Lower half of a mower's sealed chassis. Millimetres: x from the centre line, y rearward of the drive axle, z from the ground.

- Lid and 4 mm sealing cord: z 155.
- Wheel motors Ø42 × 108: y 0, z 120, flanges at x ±154, holes on a 42 square.
- Caster bearings 19 × 5: ±136/263, outer faces z 108 and 155. Load 120 N, 25 off-axis.
- Shell posts: ±142/−92, ±135/200, z 155.
- Moving motor cups through the floor: Ø68 at y 130, Ø51 at y 354. Their bellows clamp at z 95, round bores of 105 and 88.
- Guide rods Ø8: ±52/205, from z 80. Carrier feet: ±66/175 and 235, z 106. Lift screw pivot Ø6: 0/205.
- Battery 96 × 70 × 22: y −68. Upright board 190 × 70: y −128. Three sensor boards, 50 × 22.
- Switch M19: −67/−98. Breather Ø20: front. Blade hood below, y 354.

Hosed down; carried by the front, 120 N. 40,000 a year.

The tub has to stay dry and hold every axis in place, so I make it one injection moulding in PP-GF30, with 4 mm walls and a floor at z 85. It draws vertically. Only the motor seats, the breather and the handle's top need slides.

The rim carries a groove 5.4 wide and 2.8 deep, which squeezes the 4 mm cord by 30%. Casters and shell posts stand on ribbed outriggers outside that seal, so their holes can't leak inward. The caster bearings sit 42 mm apart between centres, and 120 N at 25 mm gives each about 71 N sideways.

Collars rise 10 mm from the floor's underside round the two cup openings. Each has a 0.3 mm bead on top to bite into the bellows' flange.

The carrying handle is a channel open downward, with a hand opening 108 × 31 mm. With 120 N at mid-span its bar sees about 15 MPa. Battery cradle, board slots, cable clips and stiffening ribs are moulded on the floor.

The model, in build123d:

```python
"""Tub."""

import math
from build123d import *

LARGE = (4.2, 3.3, 4.6, 8.6)
SMALL = (2.9, 2.3, 3.2, 6.0)
DRAFT = 1.0
POSTS = [(142, -92), (135, 200)]
POST_SCREW_PITCH = 48
POST_SPIGOT = (7, 3.5)
AXLE_Z = 120
WHEEL_X = 171
MOTOR_D = 42
FLANGE_SPAN = (-17, -9)
FLANGE_PITCH = 42
GASKET_GAP = 1.2
TUB = [(112, -145, 28), (112, -52, 13), (140, -40, 13), (140, 40, 13), (112, 52, 13), (112, 170, 24), (86, 215, 24), (86, 340, 40), (70, 385, 30), (28, 410, 22)]
FLOOR_Z, RIM_Z, TUB_WALL, RIM_OUT, RIM_THICK = 85, 155, 4.0, 7, 5.5
CORD_OFFSET = 1.5
GROOVE = (5.4, 2.8)
LID_SCREWS = [(45, -157), (124, -126), (133, -56), (133, 56), (124, 130), (98, 238), (98, 325), (66, 401)]
LID_PILOT = (124, 92)
PILOT_PIN = (5, 16)
FRONT_PAD = [(95, -126, 0), (160, -126, 12), (160, -58, 12), (95, -58, 0)]
OUTRIGGER = [(60, 160, 0), (154, 166, 14), (155, 283, 20), (60, 310, 0)]
HANDLE, HANDLE_GRIP, HANDLE_SPAN = (140, 51), (16, 20), (91, 104)  # width and reach; width of the arms and of the bar; z
SWITCH = (-67, -98)
SWITCH_D = 19
SWITCH_SEAL = (19, 1.5)
BREATHER = (0, -153, 120)
FILTER_SIZE = (20, 2)
FILTER_SEAL = (17, 1.5)
BREATHER_PITCH = 36
BATTERY, BATTERY_Y, STRAP_PITCH = (96, 70, 22), -68, 116
MAIN_BOARD, BOARD, BOARD_RIBS = (190, 70), 1.6, [(27, 147), (56, 147)]  # ribs behind the plugs: x, top
MAIN_BOARD_PLACE = Plane((0, -128, 126), (-1, 0, 0), (0, 1, 0))
LOOP_PITCH = 42
LOOP_PLACES = [(-93, -84, -90), (93, -84, 90), (-6, 268, -90)]
STANDOFF = 9
CLIPS = [(92, 75), (92, 150), (58, 262)]
CASTER = (136, 263)
CASTER_BEARING = (10, 19, 5)
CASTER_BOSS_Z = 108
MAIN_Y, EDGE_Y, CUT, CUT_RANGE = 130, 354, 40, (20, 55)
CUP_R = 34
EDGE_CUP_R = 25.5
BELLOWS_WALL = 1.5
FOLD = 12
FOLD_GAPS = (2.5, 4)
BEAD = (1, 0.3)
COLLAR_Z = 95
RING_SCREWS = {CUP_R: (6, 0), EDGE_CUP_R: (4, 45)}
LIFT_Y, ROD_X, ROD_D, ROD_SPAN = 205, 52, 8, (80, 180)
SLEEVE_SPAN = (110, 157)
LEGS = (66, 30)
LEG_Z = 106
SCREW_TIP = 116.5
SCREW_PIVOT = (6, 7)
GUARD_SPAN = (13, 66)
GUARD_ROOF = 3
GUARD_SCREWS = [(63, 10), (45, -45)]
CUPS = {MAIN_Y: CUP_R, EDGE_Y: EDGE_CUP_R}
FLOOR_TOP, LOW_STOP, RING_Z = FLOOR_Z + TUB_WALL, SLEEVE_SPAN[0] - (CUT - CUT_RANGE[0]), COLLAR_Z + BELLOWS_WALL
UP, DOWN = Vector(0, 0, 1), Vector(0, 0, -1)


def slope(degrees):
    return math.tan(math.radians(degrees))


def polar(r, degrees):
    return r * math.cos(math.radians(degrees)), r * math.sin(math.radians(degrees))


def pairs(places):
    """Each place and its mirror image."""
    return [(side * p[0], *p[1:]) for p in places for side in (1, -1)]


def both(half):
    """A whole outline from its +x half."""
    return [*half, *((-p[0], *p[1:]) for p in reversed(half))]


def outline(corners, grow=0.0, plane=Plane.XY):
    """A face from corners (x, y, radius), moved out all round by grow."""
    if sum(a[0] * b[1] - b[0] * a[1] for a, b in zip(corners, [*corners[1:], corners[0]])) < 0:
        corners = corners[::-1]
    points, runs = [Vector(c[0], c[1]) for c in corners], []
    for k, corner in enumerate(corners):
        come, go = (points[k] - points[k - 1]).normalized(), (points[(k + 1) % len(points)] - points[k]).normalized()
        turn = math.atan2(come.cross(go).Z, come.dot(go))
        out = (come + go).normalized().cross(UP)
        tip = points[k] + out * (grow / math.cos(turn / 2))
        r = corner[2] + math.copysign(1, turn) * grow if corner[2:] and corner[2] else 0
        leg = max(r, 0) * abs(math.tan(turn / 2))
        runs.append((tip - come * leg, tip - out * math.copysign(r / math.cos(turn / 2) - r, turn), tip + go * leg) if leg > 0.01 else (tip,))
    edges = []
    for run, following in zip(runs, [*runs[1:], runs[0]]):
        edges += [*([Edge.make_three_point_arc(*run)] if run[1:] else []), Edge.make_line(run[-1], following[0])]
    return plane.location * Face(Wire(edges))


def oblong(width, length, radius, x=0.0, y=0.0):
    return [(x + i * width / 2, y + j * length / 2, radius) for i, j in ((1, -1), (1, 1), (-1, 1), (-1, -1))]


def prism(corners, start, end, grow=0.0, draft=0.0, plane=Plane.XY):
    """The outline drawn from start to end; a positive draft narrows it on the way."""
    if not draft:
        return Solid.extrude(outline(corners, grow, plane.offset(start)), plane.z_dir * (end - start))
    ends = ((start, grow), (end, grow - abs(end - start) * slope(draft)))
    return Solid.make_loft([outline(corners, g, plane.offset(z)).outer_wire() for z, g in ends], ruled=True)


def peg(at, d, length, way=UP, draft=DRAFT):
    """A round boss, pin or hole of diameter d at its start; a positive draft widens it on the way."""
    plane = Plane(at, z_dir=way)
    return Solid.make_cone(d / 2, d / 2 + length * slope(draft), length, plane) if draft else Solid.make_cylinder(d / 2, length, plane)


def pilot(at, screw, depth, way=UP):
    return peg(at, screw[1], depth, way, -0.6)


def rib(start, end, root, tip, thick):
    """A drafted rib between two points of the plan, thick at its tip."""
    run = Vector(*end) - Vector(*start)
    plane = Plane((Vector(*start) + Vector(*end)) / 2, run, UP)
    return prism(oblong(run.length, thick, 0), tip, root, draft=-0.6, plane=plane)


def turned(profile):
    """A solid of revolution about z from corners (r, z, radius)."""
    return Solid.revolve(outline(profile, plane=Plane.XZ), 360, Axis.Z)


SIDE_VIEW = Plane.YZ


def round_z(shape, count, start=0.0):
    return [Rot(0, 0, start + k * 360 / count) * shape for k in range(count)]


def flange_screws():
    return [(i * FLANGE_PITCH / 2, j * FLANGE_PITCH / 2) for i in (1, -1) for j in (1, -1)]


def wheel_place(side):
    return Plane((side * WHEEL_X, 0, AXLE_Z), (0, side, 0), (side, 0, 0)).location


def lid_screws():
    return [*pairs(LID_SCREWS), (0, TUB[-1][1] + 12)]


def post_screws():
    return [(x, y + s * POST_SCREW_PITCH / 2) for x, y in pairs(POSTS) for s in (1, -1)]


def leg_places():
    return [(i * LEGS[0], LIFT_Y + j * LEGS[1]) for i in (1, -1) for j in (1, -1)]


def collar_r(cup_r):
    """Inside radius of the collar round a motor cup."""
    return cup_r + FOLD + sum(FOLD_GAPS)


def ring_screw_r(cup_r):
    return collar_r(cup_r) + TUB_WALL + 2.2


def ring_screws(cup_r):
    return circle_of(ring_screw_r(cup_r), *RING_SCREWS[cup_r])


def loop_places():
    return [Pos(x, y, FLOOR_TOP + STANDOFF) * Rot(0, 0, angle) for x, y, angle in LOOP_PLACES]


def circle_of(r, count, start=0.0):
    return [polar(r, start + k * 360 / count) for k in range(count)]


def tub_outside():
    """The tub's body, from the rim down."""
    return prism(both(TUB), RIM_Z, FLOOR_Z, draft=DRAFT)


def motor_collar():
    """In the wheel's frame: the seat for a wheel motor on the tub's side, with its four bosses."""
    face = FLANGE_SPAN[0] - GASKET_GAP
    length = face - (TUB[2][0] - WHEEL_X) + 2.5
    with BuildPart() as collar:
        add(peg((0, 0, face), MOTOR_D + 7.5, length, DOWN))
        add([peg((x, y, FLANGE_SPAN[0]), LARGE[3], length + GASKET_GAP, DOWN) for x, y in flange_screws()])
        add(round_z(prism(oblong(5, 3, 0, MOTOR_D / 2 + 4), face, face - length, draft=-DRAFT), 4, 45))
    return collar.part


def motor_holes():
    return [peg((0, 0, FLANGE_SPAN[0]), MOTOR_D + 0.9, 22, DOWN, -0.6), *(pilot((x, y, FLANGE_SPAN[0]), LARGE, 15, DOWN) for x, y in flange_screws())]


def breather_place():
    return Plane(BREATHER, (1, 0, 0), (0, -1, 0)).location


def breather_holes():
    return [peg((0, 0, 0), FILTER_SIZE[0] + 0.3, FILTER_SIZE[1] + 0.8 * FILTER_SEAL[1], DOWN, -0.6), peg((0, 0, 0), FILTER_SEAL[0] - 0.6, 15, DOWN, -DRAFT), *(pilot((s * BREATHER_PITCH / 2, 0, 0), SMALL, 9, DOWN) for s in (1, -1))]


def rod_seat(depth, slot=0.0):
    """A guide rod's blind seat, with a lead-in; depth is negative downward, and slot draws it out that far each way along x."""
    r, way = ROD_D / 2, math.copysign(1, depth)
    wall = [(r + 0.6, 0), (r + 0.06, 0.8 * way), (r, depth)]
    hole = turned([(0, 0), *wall, (0, depth)])
    return prism(both(wall), -slot, slot, plane=SIDE_VIEW).fuse(*(Pos(s * slot, 0) * hole for s in (1, -1))) if slot else hole


def over_handle():
    """All that lies over the handle's top, which falls toward the nose."""
    top = Plane((0, TUB[0][1], HANDLE_SPAN[1]), (1, 0, 0), (0, -slope(DRAFT), 1))
    return prism(oblong(300, 300, 0), 0, 100, plane=top)


def handle():
    """The carrying handle under the nose: a channel, open downward."""
    (width, reach), (arm, bar), (foot, top), wall = HANDLE, HANDLE_GRIP, HANDLE_SPAN, 3.2
    front, back = TUB[0][1] - reach, TUB[0][1] + 12
    outside, opening = both([(width / 2, front, 22), (width / 2, back, 0)]), both([(width / 2 - arm, front + bar, 8), (width / 2 - arm, back + 1, 0)])
    with BuildPart() as grip:
        add(prism(outside, top + 1, foot, draft=DRAFT))
        add([prism(opening, top + 1, foot, draft=-DRAFT), over_handle()], mode=Mode.SUBTRACT)
        add(prism(outside, foot, top - 4, -wall, DRAFT) - prism(opening, foot, top - 4, wall, -DRAFT), mode=Mode.SUBTRACT)
    return grip.part


w, (_, bearing_d, bearing_width) = TUB_WALL, CASTER_BEARING
with BuildPart() as tub:
    add(tub_outside())
    fillet(tub.faces().sort_by(Axis.Z)[0].edges(), 6)
    add(prism(both(TUB), RIM_Z, RIM_Z - RIM_THICK, RIM_OUT, DRAFT))
    # Outriggers for the casters and the shell posts: a plate with a rib round it
    for side in (1, -1):
        for pad in (FRONT_PAD, OUTRIGGER):
            edge = [(side * x, y, r) for x, y, r in pad]
            add(prism(edge, RIM_Z, RIM_Z - 22, draft=DRAFT) - prism(edge, RIM_Z - w, RIM_Z - 23, -3.4, -0.6))
        x, y = side * CASTER[0], CASTER[1]
        add([rib((x - side * 10.5, y + s * 4), (side * (TUB[6][0] - 3), y + s * 22), RIM_Z - 1, CASTER_BOSS_Z, 2.4) for s in (1, -1)])
        add(wheel_place(side) * motor_collar())
    add([peg((x, y, CASTER_BOSS_Z), bearing_d + 5.4, RIM_Z - CASTER_BOSS_Z, draft=0.6) for x, y in pairs([CASTER])])
    add(handle())
    add([peg((x, y, RIM_Z), 14, w, DOWN, -DRAFT) for x, y in lid_screws() + pairs([LID_PILOT])])
    # Two pins lead the lid before it reaches the main board
    pin_d, pin = PILOT_PIN
    add([Pos(x, y, RIM_Z) * turned([(0, 0), (pin_d / 2, 0), (pin_d / 2 - 0.2, pin - 4), (1, pin), (0, pin)]) for x, y in pairs([LID_PILOT])])
    add([peg((x, y, RIM_Z - 1), LARGE[3] + 0.5, 16, DOWN, -DRAFT) for x, y in lid_screws() + post_screws()])
    add([peg((x, y, RIM_Z), *POST_SPIGOT, draft=-DRAFT) for x, y in post_screws()])
    reach = TUB[0][1] - BREATHER[1] + 2.5
    add([breather_place() * p for p in (peg((0, 0, 0), FILTER_SIZE[0] + 5, reach, DOWN), *(peg((s * BREATHER_PITCH / 2, 0, 0), SMALL[3], reach, DOWN) for s in (1, -1)))])
    # Under the floor: bosses for the guard and the guide rods, and a fence round the main switch
    add([peg((x, EDGE_Y + y, GUARD_SPAN[1] + GUARD_ROOF), LARGE[3], FLOOR_Z + 1 - GUARD_SPAN[1] - GUARD_ROOF) for x, y in pairs(GUARD_SCREWS)])
    add([peg((x, y, ROD_SPAN[0] - 3), ROD_D + 7, FLOOR_Z + 4 - ROD_SPAN[0]) for x, y in pairs([(ROD_X, LIFT_Y)])])
    add(Pos(*SWITCH, FLOOR_Z) * turned([(14, 1), (16.6, 1), (16.4, -5), (14.2, -5)]))
    with BuildPart(mode=Mode.SUBTRACT) as room:
        add(prism(both(TUB), RIM_Z, FLOOR_TOP, -w, DRAFT))
        fillet(room.faces().sort_by(Axis.Z)[0].edges(), 2)
    # A collar round each motor cup, with a bead that seals the bellows and the bosses for its ring
    for y, cup_r in CUPS.items():
        r, (bead, proud) = collar_r(cup_r), BEAD
        with Locations((0, y)):
            add(turned([(0, FLOOR_Z + 1), (r + w + 0.2, FLOOR_Z + 1), (r + w, COLLAR_Z), (r + 0.8 + bead, COLLAR_Z), (r + 0.7 + bead, COLLAR_Z + proud), (r + 0.9, COLLAR_Z + proud), (r + 0.8, COLLAR_Z), (0, COLLAR_Z)]))
            add(round_z(peg((ring_screw_r(cup_r), 0, RING_Z), SMALL[3], RING_Z - FLOOR_Z - 1, DOWN), *RING_SCREWS[cup_r]))
            add([peg((0, 0, COLLAR_Z), 2 * r, COLLAR_Z - FLOOR_Z, DOWN), *(pilot((*at, RING_Z), SMALL, RING_Z - FLOOR_TOP, DOWN) for at in ring_screws(cup_r))], mode=Mode.SUBTRACT)
    # On the floor: bosses, the battery's cradle, the board's slots, cable clips and ribs
    root, battery_top = FLOOR_TOP - 1, FLOOR_TOP + BATTERY[2]
    straps, loops = pairs([(STRAP_PITCH / 2, BATTERY_Y)]), [(p * Pos(s * LOOP_PITCH / 2, 0)).position for p in loop_places() for s in (1, -1)]
    add([peg((x, y, LEG_Z), LARGE[3], LEG_Z - root, DOWN) for x, y in leg_places()] + [peg((x, y, battery_top), LARGE[3], battery_top - root, DOWN) for x, y in straps])
    add([peg((x, y, LOW_STOP), ROD_D + 9, LOW_STOP - root, DOWN) for x, y in pairs([(ROD_X, LIFT_Y)])] + [peg(p, SMALL[3], STANDOFF + 1, DOWN) for p in loops])
    add(peg((0, LIFT_Y, SCREW_TIP - 0.5), SCREW_PIVOT[0] + 5, SCREW_TIP - 0.5 - root, DOWN))
    cradle = oblong(*BATTERY[:2], 4, 0, BATTERY_Y)
    add(prism(cradle, root, FLOOR_TOP + 10, 3, DRAFT) - prism(cradle, root - 1, FLOOR_TOP + 11, 0.2, -DRAFT))
    board_y, board_x, board_foot = MAIN_BOARD_PLACE.origin.Y + BOARD / 2, MAIN_BOARD[0] / 2, MAIN_BOARD_PLACE.origin.Z - MAIN_BOARD[1] / 2
    for side in (1, -1):
        add(prism(oblong(6.5, 7.4, 0, side * (board_x + 0.2), board_y), board_foot + 14, root, draft=-0.6))
        add(prism(oblong(10, BOARD + 0.2, 0, side * (board_x - 4.8), board_y), board_foot, board_foot + 15, draft=-DRAFT), mode=Mode.SUBTRACT)
    add([rib((x, TUB[0][1] + 3), (x, board_y - BOARD / 2 - 0.65), root, top, 2) for x, top in pairs(BOARD_RIBS)])
    add([prism(oblong(2.6, 10, 0, x + s * 5.5, y), FLOOR_TOP + 14, root, draft=-DRAFT) for x, y in pairs(CLIPS) for s in (1, -1)])
    add([rib((-half, y), (half, y), root, FLOOR_TOP + 5, 2.4) for half, y in ((109, -26), (136, 26), (109, 58), (83, LIFT_Y + LEGS[1]), (83, 298))])
    # Holes
    add(prism(both(TUB), RIM_Z, RIM_Z - GROOVE[1], CORD_OFFSET + GROOVE[0] / 2) - prism(both(TUB), RIM_Z + 1, RIM_Z - 4, CORD_OFFSET - GROOVE[0] / 2), mode=Mode.SUBTRACT)
    holes = [pilot((x, y, RIM_Z), LARGE, 14, DOWN) for x, y in lid_screws()] + [pilot((x, y, RIM_Z + POST_SPIGOT[1]), LARGE, 17, DOWN) for x, y in post_screws()]
    holes += [pilot((x, y, LEG_Z), LARGE, LEG_Z - FLOOR_TOP, DOWN) for x, y in leg_places()] + [pilot((x, y, battery_top), LARGE, BATTERY[2], DOWN) for x, y in straps]
    holes += [pilot(p, SMALL, STANDOFF, DOWN) for p in loops] + [pilot((x, EDGE_Y + y, GUARD_SPAN[1] + GUARD_ROOF), LARGE, 15) for x, y in pairs(GUARD_SCREWS)]
    holes += [Pos(x, y, LOW_STOP) * rod_seat(ROD_SPAN[0] - LOW_STOP) for x, y in pairs([(ROD_X, LIFT_Y)])] + [peg((0, LIFT_Y, SCREW_TIP - 0.5), SCREW_PIVOT[0] + 0.4, SCREW_TIP - 0.5 - FLOOR_TOP, DOWN, -0.6)]
    holes += [peg((*SWITCH, FLOOR_TOP), SWITCH_D + 0.3, w, DOWN), peg((*SWITCH, FLOOR_Z), SWITCH_SEAL[0] + 2.5 * SWITCH_SEAL[1], 0.8 * SWITCH_SEAL[1], draft=0)]
    holes += [wheel_place(s) * h for s in (1, -1) for h in motor_holes()] + [breather_place() * h for h in breather_holes()]
    r, low, high = bearing_d / 2 - 0.03, CASTER_BOSS_Z + bearing_width, RIM_Z - bearing_width
    seats = turned([(0, CASTER_BOSS_Z), (r + 0.4, CASTER_BOSS_Z), (r, CASTER_BOSS_Z + 0.5), (r, low), (r - 1.2, low), (r - 0.8, high), (r, high), (r, RIM_Z - 0.5), (r + 0.4, RIM_Z), (0, RIM_Z)])
    add(holes + [Pos(x, y) * seats for x, y in pairs([CASTER])], mode=Mode.SUBTRACT)

result = tub.part
```
